A red tail lamp tells the pilot of a toy quadcopter which end is the back. I need the window that carries its light from a 3 mm LED on a circuit board to the outside of the roof.

Take the centre of the roof's slot, on the roof's inner seat, as datum, with z up. The slot is 16.1 × 2.7 mm with 0.6 mm corners. The roof's outer face lies 2.4 mm above the seat in the middle and 1.9 mm at the slot's ends. The LED stands upright 0.6 mm ahead of the slot's centre, and its tip is 2.5 mm below the seat.

The LED belongs to the board and the window to the roof, and the roof is taken off for repairs, so the two must not touch. The window goes in from inside and must not be pushed out by a finger or come loose in a crash. 100,000 a year.

Light must spread from one 3 mm point along a 16 mm slot. A clear bar would not do it: polycarbonate bends the rays to within 39° of upright, so in the 4.4 mm from the bore's floor to the top they reach 1.85 + 3.6 = 5.4 mm from the LED's axis, and the ends lie at 8 mm. So I use a solid bar of tinted polycarbonate in a light-diffusing grade, which scatters light on to the ends, though they stay dimmer than the middle, and is tough enough for knocks. It is injection moulded and parted at its flange. Upright sides would drag in the mould, so the bar's sides lean in by 0.5° toward the top, which takes 0.03 mm off each side there.

The bar is 16 × 2.6 mm at the seat, where it leaves 0.05 mm all round for glue; at the roof's outer face its lean makes that 0.07 mm. It rises 2.9 mm from the seat, so it stands about 0.5 mm proud in the middle and can be seen from the side; its top edges are rounded 0.45 mm.

A flange, 17.4 × 4.4 mm and 1.1 mm thick, lies against the inside of the roof. It gives the glue an area and stops the bar from going out through the slot.

Below it a round hood, 5.9 mm across, reaches 1.7 mm down past the LED's tip and catches its light. The 3.7 mm bore leaves 0.35 mm round the LED and 1 mm above it.

The model, in build123d:

```python
"""Tail lens. Its hood comes down over the LED on the board, and does not touch it.

The centre of the roof's slot, on the roof's inner seat, is at (0, 51.3, 38.7) here; ahead is -y.
"""

import math
from build123d import *

THIN = 1.1
DRAFT, FINE = 1, 0.5  # degrees
TAIL_LAMP_Y, TAIL_LAMP_W, TAIL_LAMP_L, TAIL_LAMP_TOP = 51.3, 16, 2.6, 41.6
TAIL_SEAT = 38.7
TAIL_LED_Y = TAIL_LAMP_Y - 0.6
TAIL_LED_Z = 31


def slope(angle):
    return math.tan(math.radians(angle))


def outline(points, r=0):
    with BuildSketch() as s:
        area = sum(a[0] * b[1] - b[0] * a[1] for a, b in zip(points, [*points[1:], points[0]]))
        Polygon(*(points if area > 0 else points[::-1]), align=None)
        if r:
            fillet(s.vertices(), r)
    return s.sketch


def oblong(x0, x1, y0, y1, r=0):
    return outline([(x0, y0), (x1, y0), (x1, y1), (x0, y1)], r)


def prism(sketch, z0, z1, angle=0):
    """A sketch extruded from z0 to z1; it narrows toward z1 by the draft angle."""
    way = math.copysign(1, z1 - z0)
    with BuildPart() as p:
        extrude(Pos(0, 0, z0) * sketch, amount=abs(z1 - z0), dir=(0, 0, way))
        if angle:
            draft([f for f in p.faces() if abs(f.normal_at().Z) < 0.01], Plane((0, 0, z0), z_dir=(0, 0, way)), angle)
    return p.part


def brick(x0, x1, y0, y1, z0, z1, angle=0, r=0):
    return prism(oblong(min(x0, x1), max(x0, x1), min(y0, y1), max(y0, y1), r), z0, z1, angle)


def turned(profile, at=(0, 0), arc=360):
    """A profile of (r, z) points revolved about an upright axis."""
    with BuildPart() as p:
        revolve(Plane.XZ * outline(profile), Axis.Z, arc)
    return p.part.moved(Pos(*at))


def post(d, z0, z1, angle=FINE, at=(0, 0), lead=0):
    """A round boss or core pin of diameter d at z0 that narrows toward z1, with a lead-in chamfer at its tip."""
    tip, way = d / 2 - abs(z1 - z0) * slope(angle), math.copysign(1, z1 - z0)
    end = [(tip + lead * slope(angle), z1 - way * lead), (tip - lead, z1)] if lead else [(tip, z1)]
    return turned([(0, z0), (d / 2, z0), *end, (0, z1)], at)


def bore(d, z0, z1, angle=0, at=(0, 0), lead=0.3):
    """A hole from its mouth at z0 to its floor at z1, where it is d across, with a lead-in chamfer."""
    way = math.copysign(1, z1 - z0)
    mouth = d / 2 + abs(z1 - z0) * slope(angle)
    return turned([(0, z0), (mouth + lead, z0), (mouth, z0 + way * lead), (d / 2, z1), (0, z1)], at)


def tail_lamp_plan(more=0):
    return oblong(-TAIL_LAMP_W / 2 - more, TAIL_LAMP_W / 2 + more, TAIL_LAMP_Y - TAIL_LAMP_L / 2 - more, TAIL_LAMP_Y + TAIL_LAMP_L / 2 + more, 0.6)


at = (0, TAIL_LED_Y)
with BuildPart() as p:
    add(prism(tail_lamp_plan(), TAIL_SEAT, TAIL_LAMP_TOP, FINE))
    fillet(p.edges().group_by(Axis.Z)[-1], 0.45)
    add(brick(-TAIL_LAMP_W / 2 - 0.7, TAIL_LAMP_W / 2 + 0.7, TAIL_LAMP_Y - 2.2, TAIL_LAMP_Y + 2.2, TAIL_SEAT, TAIL_SEAT - THIN, 3, 0.5))
    add(post(5.9, TAIL_SEAT, TAIL_LED_Z + 3.5, at=at))
    add(bore(3.7, TAIL_LED_Z + 3.5, TAIL_SEAT - 1.5, DRAFT, at), mode=Mode.SUBTRACT)

result = p.part
```
